Design the bracket that carries a robot's shoulder motor on its waist motor. Take the centre of the waist motor's output disc as origin, with z up. The 48 mm disc has eight M3 threads on a 38 mm circle, the first at 22.5°, a 16 mm pilot and a 3 mm index pin at y = 12.5, both 2 mm high. The shoulder motor lies along y, with its axis at z = 33. Its case is 54 mm square, with M3 threads 7 mm deep in both sides, at y = ±18 and 13 mm above and below its axis. A cross-plate swings round that axis through ±90° and comes within 42 mm of it. The joint passes up to 44 N m. The arm works indoors, and five are built a year.

The motor wants a seat below and a grip on both sides, so the bracket is a U, milled from a 6061 block and cross-drilled in a jig. One piece keeps the seat square to the walls, with no joint between them.

The base is 6 mm thick, which sets the axis at 33 mm. Counterbores 3.2 mm deep sink the M3 heads below the motor and leave 2.8 mm under them. At 44 N m the most loaded disc screw pulls with about 2 × 44,000/(8 × 19) = 580 N.

The walls are 5 mm thick and 54 mm long, with 0.05 mm of play on each side of the case. Four screws in each wall share 44,000/54 = 815 N, about 200 N apiece.

The walls end 19 mm above the axis. Their top corners are then 37 mm from it, inside the cross-plate's 42 mm. At the motor's full height they would clear it by only 0.1 mm.

The model, in build123d:

```python
"""Shoulder saddle."""

import math
from collections import namedtuple
from functools import cache
from build123d import *

CLEAR = {3: 3.4, 4: 4.5, 5: 5.5, 6: 6.6}
LEAD_IN = 0.5


def ring_of(count, radius, first=0):
    return [(radius * math.cos(a), radius * math.sin(a)) for a in (math.radians(first + 360 * k / count) for k in range(count))]


def grid(xs, ys):
    return [(x, y) for y in ys for x in xs]


def four(x, y, cx=0, cy=0):
    return grid((cx - x, cx + x), (cy - y, cy + y))


def rectangle(x0, x1, y0, y1, r=0):
    return [(x0, y0, r), (x1, y0, r), (x1, y1, r), (x0, y1, r)]


Servo = namedtuple("Servo", "side corner length horn pilot horn_screws pin across along rear")
H54_200 = Servo(54, 5, 126, 48, 16, tuple(ring_of(8, 19, 22.5)), (0, 12.5), 13, 18, tuple(four(20, 20)))
SADDLE_BASE = 6
SADDLE_PLAY = 0.1
COUNTERBORE = 6
COUNTERBORE_DEEP = 3.2
PIN_HOLE = 3.1
Saddle = namedtuple("Saddle", "servo wall half_length top")  # top: above the servo's axis
SHOULDER_SADDLE = Saddle(H54_200, 5, 27, 19)


def saddle_drop(saddle):
    return saddle.servo.side / 2 + SADDLE_BASE


CUT = Mode.SUBTRACT
WAY = {"x": (1, 0, 0), "y": (0, 1, 0), "z": (0, 0, 1)}


def across(axis, at):
    """The sketch plane across an axis: it reads (y, z), (x, z) or (x, y)."""
    return {"x": Plane.YZ.offset(at), "y": Plane.XZ.offset(-at), "z": Plane.XY.offset(at)}[axis]


def segments(corners):
    """A closed outline of corners (x, y) or (x, y, radius) as lines (a, b) and arcs (a, b, centre, counter-clockwise)."""
    bends = []
    for k, c in enumerate(corners):
        p, r = Vector(*c[:2]), c[2] if len(c) > 2 else 0
        u, v = ((Vector(*corners[j % len(corners)][:2]) - p).normalized() for j in (k - 1, k + 1))
        half = math.radians(u.get_angle(v)) / 2
        bends.append((p + u * (r / math.tan(half)), p + v * (r / math.tan(half)), p + (u + v).normalized() * (r / math.sin(half)), v.cross(u).Z > 0, r))
    path = []
    for (a, b, centre, left, r), after in zip(bends, bends[1:] + bends[:1]):
        if r:
            path.append(((a.X, a.Y), (b.X, b.Y), (centre.X, centre.Y), left))
        if (after[0] - b).length > 1e-6:
            path.append(((b.X, b.Y), (after[0].X, after[0].Y)))
    return path


def sketch_of(corners, plane):
    with BuildSketch(plane) as sketch:
        with BuildLine():
            for a, b, *arc in segments(corners):
                if arc:
                    RadiusArc(a, b, math.dist(a, arc[0]) * (-1 if arc[1] else 1))
                else:
                    Line(a, b)
        make_face()
    return sketch.sketch


def prism(corners, start, end, axis="z", mode=Mode.ADD):
    extrude(sketch_of(corners, across(axis, start)), amount=end - start, dir=WAY[axis], mode=mode)


def block(x0, x1, y0, y1, z0, z1, r=0, mode=Mode.ADD):
    prism(rectangle(*sorted((x0, x1)), *sorted((y0, y1)), r), z0, z1, mode=mode)


def boss(d, start, end, at=((0, 0),), axis="z", mode=Mode.ADD):
    with BuildSketch(across(axis, start)) as sketch:
        with Locations(*at):
            Circle(d / 2)
    extrude(sketch.sketch, amount=end - start, dir=WAY[axis], mode=mode)


def hole(d, start, end, at=((0, 0),), axis="z"):
    boss(d, start, end, at, axis, CUT)


def countersink(d, face, down, at=((0, 0),)):
    """A 90 degree cone, d across at the face."""
    with Locations(*[Pos(x, y, face) * Rot(180 if down else 0, 0, 0) for x, y in at]):
        Cone(d / 2, 1, d / 2 - 1, align=(Align.CENTER, Align.CENTER, Align.MIN), mode=CUT)


def saddle_inside(size):
    return size.servo.side / 2 + SADDLE_PLAY / 2


def saddle_screws(size):
    """In each wall: (y, z) above the saddle's foot."""
    return four(size.servo.along, size.servo.across, 0, saddle_drop(size))


def saddle_outline(size, reach=0):
    outside = size.servo.side / 2 + size.wall
    return rectangle(-outside, reach or outside, -size.half_length, size.half_length, 2)


def saddle(size, reach=0):
    """The U that holds a pitch servo's case."""
    top, inside = saddle_drop(size) + size.top, saddle_inside(size)
    prism(saddle_outline(size, reach), 0, top)
    block(-inside, inside, -2 * size.half_length, 2 * size.half_length, SADDLE_BASE, top, mode=CUT)
    hole(CLEAR[3], -size.servo.side, size.servo.side, saddle_screws(size), "x")


def horn_seat(servo, thick):
    """Pilot, index pin and sunk screws for a servo's output disc at z = 0."""
    hole(servo.pilot, 0, thick)
    countersink(servo.pilot + 2 * LEAD_IN, 0, False)
    hole(PIN_HOLE, 0, thick, [servo.pin])
    hole(CLEAR[3], 0, thick, servo.horn_screws)
    hole(COUNTERBORE, thick - COUNTERBORE_DEEP, thick, servo.horn_screws)


@cache
def make_shoulder_saddle():
    with BuildPart() as part:
        saddle(SHOULDER_SADDLE)
        horn_seat(H54_200, SADDLE_BASE)
    return part.part


result = make_shoulder_saddle()
```
